Between a robot's shoulder and elbow castings, 600 times a year, goes a link that must stay stiff under a bending moment of up to 460 N m. The castings' shoulders face each other 372.1 mm apart. From the shoulder casting stands a spigot 115.9 mm across and 22 long, with twenty M5 threads 9.9 mm from its shoulder; the casting's skin is 128 mm across. The elbow's spigot is 98.9 mm across and 20 long, with sixteen M4 threads 8.0 mm from its shoulder; the skin there is 110 mm. A 4 mm pin stands out of each spigot, 4 mm from its shoulder, both on one line and each midway round between two threads. Rubber bands 1.5 mm thick, 16.7 and 13.7 mm wide, will cover the screws flush with the skin, with 0.3 mm of play in their width. A cable bundle about 12 mm thick runs inside. The folded forearm passes alongside: keep within 57 mm of the axis for 245 mm from the elbow.

Stiffness for little mass calls for a wide, thin tube. I turn it from extruded 6061-T6. The waist is 105 mm across with a 98 mm bore, a wall of 3.5 mm. At 460 N m the stress there is 460 000 x 52.5 / 1.44 million mm⁴ = 17 MPa, so strength is not the limit.

The ends flare in tangent arcs to 128 and 110 mm and meet the castings flush. Each end is bored to fit its spigot, 1 mm deeper than the spigot is long, so the tube's end face seats on the casting's shoulder.

Twenty and sixteen countersunk holes lie about two screw diameters from the ends. At the root each screw carries 2 x 460 / (20 x 0.058) = 0.8 kN. The ends are turned 1.5 mm lower for the bands. A slot, open at each end, slides over the pin and sets the link's angle.

The part in CadQuery (millimetres):

```python
"""Upper arm tube."""

import math
import cadquery as cq

UPPER_ARM = 536.1  # from the shoulder joint's axis to the elbow joint's
LEAD_IN = 0.5
CLEAR = {2: 2.4, 3: 3.4, 4: 4.5, 5: 5.5, 6: 6.6, 10: 11}
SUNK_HEAD = 2.24  # ISO 10642, in diameters
SUNK_BY = 0.2  # under a round face
CLOCK_PIN = (4, 8)
CLOCK_SLOT = 4.04
BAND_T = 1.5


class TubeEnd:
    """Where a tube meets a casting: the tube sits on a spigot, and its screws lie under a band."""

    def __init__(self, r, at, band, seat, length, screw, screws):
        self.r = r
        self.at = at  # from the joint's axis
        self.band = band
        self.seat = seat
        self.length = length
        self.screw = screw
        self.screws = screws
        self.collar_r = r - BAND_T
        self.screw_z = band - SUNK_HEAD * screw / 2 - BAND_T


UPPER_ROOT = TubeEnd(r=64, at=90, band=17, seat=58, length=22, screw=5, screws=20)
UPPER_TIP = TubeEnd(r=55, at=74, band=14, seat=49.5, length=20, screw=4, screws=16)
UPPER_TUBE = dict(length=UPPER_ARM - UPPER_ROOT.at - UPPER_TIP.at, root=UPPER_ROOT, tip=UPPER_TIP, waist=52.5, bore=49, flares=(130, 110))


def revolved(corners):
    """A round piece about z, from its half section."""
    return cq.Workplane("XZ").polyline(corners).close().revolve(360, (0, 0), (0, 1))


def evenly(count, phase=0.0):
    return [(k + phase) * 360 / count for k in range(count)]


def radial(radius, z, turns):
    """Places on a cylinder, each with its z outward."""
    return [cq.Location((0, 0, 0), (0, 0, 1), turn) * cq.Location((radius, 0, z), (0, 1, 0), 90) for turn in turns]


def sunk_hole(d, depth):
    mouth, shank = SUNK_HEAD * d / 2 + SUNK_BY, CLEAR[d] / 2
    return revolved([(0, 0.1), (mouth + 0.1, 0.1), (shank, shank - mouth), (shank, -depth), (0, -depth)])


def pin_slot():
    """For a clocking pin that stands along z; it opens along x."""
    return cq.Workplane("XY", origin=(4.5, 0, -1)).slot2D(10 + CLOCK_SLOT, CLOCK_SLOT).extrude(CLOCK_PIN[1])


def flare_middle(waist, start, r, z):
    """Halfway point of the arc that leaves the waist along z at start and ends at (r, z)."""
    turn = math.atan2(r - waist, abs(z - start))
    radius = (r - waist) / (1 - math.cos(2 * turn))
    return waist + radius * (1 - math.cos(turn)), start + math.copysign(radius * math.sin(turn), z - start)


def make_tube(length, root, tip, waist, bore, flares):
    """An arm tube along z, flared toward both ends."""
    low, high = flares[0], length - flares[1]
    tip_band = length - tip.band
    tube = (
        cq.Workplane("XZ")
        .moveTo(waist, low)
        .lineTo(waist, high)
        .threePointArc(flare_middle(waist, high, tip.r, tip_band), (tip.r, tip_band))
        .lineTo(tip.collar_r, tip_band)
        .lineTo(tip.collar_r, length)
        .lineTo(bore, length)
        .lineTo(bore, 0)
        .lineTo(root.collar_r, 0)
        .lineTo(root.collar_r, root.band)
        .lineTo(root.r, root.band)
        .threePointArc(flare_middle(waist, low, root.r, root.band), (waist, low))
        .close()
        .revolve(360, (0, 0), (0, 1))
    )
    for end, frame in ((root, cq.Location()), (tip, cq.Location((0, 0, length), (1, 0, 0), 180))):
        seat = revolved([(0, 0), (end.seat + LEAD_IN, 0), (end.seat, LEAD_IN), (end.seat, end.length + 1), (0, end.length + 1)])
        tube = tube.cut(cq.Workplane(obj=seat.val().moved(frame)))

        hole = sunk_hole(end.screw, end.collar_r - end.seat + 1).val()
        places = radial(end.collar_r, end.screw_z, evenly(end.screws, 0.5))
        holes = cq.Compound.makeCompound([hole.moved(frame * place) for place in places])
        tube = tube.cut(cq.Workplane(obj=holes))

        pin = radial(end.seat, CLOCK_PIN[0], [0])[0]
        tube = tube.cut(cq.Workplane(obj=pin_slot().val().moved(frame * pin)))
    return tube


result = make_tube(**UPPER_TUBE)
```
